Some users prefer not to lay a wet blot straight on the imager's glass. Give them a loose dish for it.

It lies on a flat glass window, 220 mm square, and should stay within that outline. The camera looks straight down from above. A blot of 190 x 190 mm must lie flat in the dish; larger ones go on the glass. The blot glows faintly by itself for up to 10 minutes, so the dish must not throw back stray light. Nothing has to shine through it from below.

A gloved hand lifts it off with liquid inside. It is wiped with water and 70% ethanol, never autoclaved, and may be pressed with 20 N while it lies on the glass. Temperature is 5 to 40 °C. Volume is 300 a year, and only a simple tool can be paid for.

Polypropylene stands 70% ethanol, and in black it returns little light to the camera. At 300 a year an injection mould would not pay, so the dish is vacuum formed from 2 mm sheet over one simple tool. The wall comes out at about 1.8 mm. The glass supports the floor, so the 20 N does not bend it.

The base is 204 mm square before its lower edge is rounded, with corners of radius 12, which the hot sheet can follow without thinning much. Inside, a radius of 3 joins floor and wall. That leaves 198 mm of flat floor across the middle and room for a 193 mm square into the corners, enough for the 190 mm blot.

The walls are 10 high and lean out 30 degrees. The dish comes off its tool easily, and its rim overhangs the base by at least 10 x tan 30° = 5.8 mm, so gloved fingers get under it. Across the rim it is 215.5 mm, still inside the glass.

The model, in build123d:

```python
"""Blot tray."""

from math import radians, tan
from build123d import *

TRAY, TRAY_LIP, TRAY_T, TRAY_DRAFT = 204, 10, 1.8, 30  # formed from 2 mm sheet
CUT = Mode.SUBTRACT


def dish(inset, top):
    """The tray's outside, or what lies inset within it, up to the height top."""
    half = TRAY / 2 - inset * tan(radians(45 - TRAY_DRAFT / 2))
    with BuildPart() as p:
        with BuildSketch(Plane.XY.offset(inset)):
            RectangleRounded(2 * half, 2 * half, 12 + half - TRAY / 2)
        extrude(amount=top - inset, taper=-TRAY_DRAFT)
        fillet(p.edges().group_by(Axis.Z)[0], 3 + TRAY_T - inset)
    return p.part


with BuildPart() as p:
    add(dish(0, TRAY_LIP))
    add(dish(TRAY_T, TRAY_LIP + 1), mode=CUT)

result = p.part
```
